Above a dresser's worktop is an open space for dishes, roofed by a fixed shelf. This part covers that shelf's front edge, below a pair of glazed doors.

Datum: middle of the part's upper front edge; y to the rear, z up.

- It fits between two posts, 847 apart and 22 thick, whose faces lie at y = 0. It isn't fastened to them.
- The shelf behind it is 18 thick. Its upper face is at z = 0 and its front edge at y = 22. Three 8 mm dowels stand out 11 from that edge at x = 0 and ±380, z = -9.
- The doors' lower edges are at z = 3.
- The worktop is at z = -330, and at least 235 must stay open above it.
- The shelf spans 941, carries 200 N and should sag as little as possible.
- Seen from the front at eye level when seated.
- 500 a year.

Besides hiding the shelf's edge, this rail can be its stiffener. I make it 65 high and 22 thick in pine. If it took the whole 200 N over its own 847, it would sag only 5 × 200 × 847³ / (384 × 10,000 × 503,000) = 0.3 mm, so it keeps the shelf's front edge nearly straight. The last 47 at each end are left to the shelf. The open space keeps 265 of height.

The rail is as thick as the posts and flush with them. A 2 mm chamfer round all four front edges turns the joints with the posts into a clean shadow line.

Three blind holes, 12 deep in the rear face, take the dowels, and the glue between holds rail and shelf as one. The front has no holes. It is sawn from planed stock, drilled, and lacquered grey.

The part in CadQuery (millimetres):

```python
"""Niche rail."""

import cadquery as cq

WIDTH = 977
T = 18  # boards and fronts
FRAME_W = 65  # posts, rails and stiles
POST_T = 22
EASE = 2  # chamfer on the edges that show
OPENING = WIDTH - 2 * FRAME_W
DOWEL_D = 8
FACE_HOLE = 12
NICHE_DOWEL_X = (-380, 0, 380)

strip = (
    cq.Workplane("XY", origin=(0, 0, -FRAME_W))
    .box(OPENING, POST_T, FRAME_W, centered=(True, False, False))
    .faces("<Y")
    .edges()
    .chamfer(EASE)
)

dowel_holes = (
    cq.Workplane("XZ", origin=(0, POST_T, 0))
    .pushPoints([(x, -T / 2) for x in NICHE_DOWEL_X])
    .circle(DOWEL_D / 2)
    .extrude(FACE_HOLE)
)

result = strip.cut(dowel_holes)
```
